- Fits under a pool robot beside a suction inlet. It holds a brush and makes the water sweep the floor quickly.
- Datum: the bowl's flat underside, 12 above the pool's floor, and the brush's centre line. Sizes in mm.
- Brush strip, bought: back 88 x 6 x 3, soft tufts down to the floor.
- Inlet: 88 long, from 5.4 to 20.4 outboard of the centre line; it must stay clear.
- Fixing points: two pilots for 2.9 screws on the centre line, 51 each side of the middle.
- Room: wheel wells begin 61 from the middle on the centre line, and 55 from it at 16 outboard; a drain niche begins 36 outboard.
- Flow: 0.6 l/s into the inlet. Leaves and grit must still pass under the outboard side.
- It slides over uneven tiles, always wet.
- Yearly need: 100,000.

Left open, the inlet would draw through a 12 mm gap all round, about 2,500 mm², and hardly stir the sand. The holder is therefore also a shoe round the inlet. Its outboard lip stops 8 mm above the floor, so that leaves pass. Its end cheeks come down to 4 mm. The brush closes the inboard side. About 900 mm² is left, and the water sweeps the floor at 0.6 to 0.7 m/s.

The strip's back drops into a pocket in the holder's upper face, 3 mm deep, and is shut in when the holder is screwed on. The tufts hang through a 3.6 mm slot, so the brush needs no glue and can be changed with two screws.

PP is cheap, tough and unharmed by pool water. Lip and cheeks are drafted and drawn straight down, without slides. The screw tabs are 2 mm thick and end 56 mm from the middle, clear of the wheel wells.

The part in build123d (millimetres):

```python
"""Brush holder. Its back is at z = 0, and the inlet lies toward -y. The strip's back is shut in between it and the bowl, and the tufts hang through its slot.
With the brush, its lip and two cheeks leave the inlet a third of its open gap, so the water sweeps the floor at about 0.6 m/s."""

import math
from build123d import *

THIN_WALL = 3.0
RIB = 2.0
DRAFT, CORE_DRAFT = 1.0, 0.6
PLAY = 0.2
SMALL_HOLE = 3.2
LID_R = 150.0
BOWL_Z = 12.0  # the bowl's underside, above the pool's floor
INLET_L = 88.0
INLET_Y1 = 84.0
BRUSH_Y, BRUSH_T, BRUSH_SCREW_X = 63.6, 2.0, 51.0  # each brush follows its inlet, and keeps the dirt under it
SHOE_LIP_Z, SHOE_CHEEK_Z = 8.0, 4.0  # the brush holder runs round the inlet, and narrows the gap to the floor
STRIP_L = INLET_L
STRIP_W = 6.0
STRIP_H = 3.0
TUFT_SLOT = 3.6


def slope(angle):
    return math.tan(math.radians(angle))


def turned(*points):
    """The solid that a half section of (radius, height) points sweeps about z."""
    with BuildPart() as part:
        with BuildSketch(Plane.XZ):
            Polygon(*points, align=None)
        revolve(axis=Axis.Z)
    return part.part


def rod(d, z0, z1):
    return turned((0, z0), (d / 2, z0), (d / 2, z1), (0, z1))


def block(x0, x1, y0, y1, root, tip, draft=DRAFT):
    """A drafted block, with these sizes at its tip."""
    grow = 2 * abs(tip - root) * slope(draft)
    with BuildPart() as part:
        with BuildSketch(Plane(((x0 + x1) / 2, (y0 + y1) / 2, root), x_dir=(1, 0, 0), z_dir=(0, 0, tip - root))):
            Rectangle(x1 - x0 + grow, y1 - y0 + grow)
        extrude(amount=abs(tip - root), taper=draft)
    return part.part


def prism(plane, points, half):
    with BuildPart() as part:
        with BuildSketch(plane):
            Polygon(*points, align=None)
        extrude(amount=half, both=True)
    return part.part


long, wide = STRIP_L / 2 + 2 * PLAY, STRIP_W / 2 + PLAY
side, front, keel = wide + RIB - PLAY, BRUSH_Y - INLET_Y1 - 2 * PLAY, SHOE_CHEEK_Z - BOWL_Z
runner = [(side, 0), (front - THIN_WALL, 0), (front - THIN_WALL + PLAY, -BRUSH_T), (front + THIN_WALL, keel), (wide - RIB, keel), (side - PLAY, -BRUSH_T - STRIP_H)]
with BuildPart() as part:
    add(prism(Plane.YZ, runner, LID_R) & block(-long - RIB, long + RIB, -LID_R, LID_R, 0, keel))
    add(block(-long, long, front, -side, keel, 0), mode=Mode.SUBTRACT)
    add([block(-long - PLAY, long + PLAY, y0, y1, keel - 1, z, CORE_DRAFT) for y0, y1, z in ((-LID_R, front + 1, SHOE_LIP_Z - BOWL_Z), (-side - 1, LID_R, -BRUSH_T - STRIP_H))], mode=Mode.SUBTRACT)
    with BuildSketch():
        SlotOverall(2 * (BRUSH_SCREW_X + side), 2 * side - PLAY)
    extrude(amount=-BRUSH_T, taper=DRAFT)
    add([block(PLAY - long, long - PLAY, -wide, wide, 0, -STRIP_H), block(2 * PLAY - long, long - 2 * PLAY, -TUFT_SLOT / 2, TUFT_SLOT / 2, -BRUSH_T - STRIP_H, -STRIP_H)], mode=Mode.SUBTRACT)
    with Locations((-BRUSH_SCREW_X, 0), (BRUSH_SCREW_X, 0)):
        add(rod(SMALL_HOLE, -BRUSH_T, 0), mode=Mode.SUBTRACT)

result = part.part
```
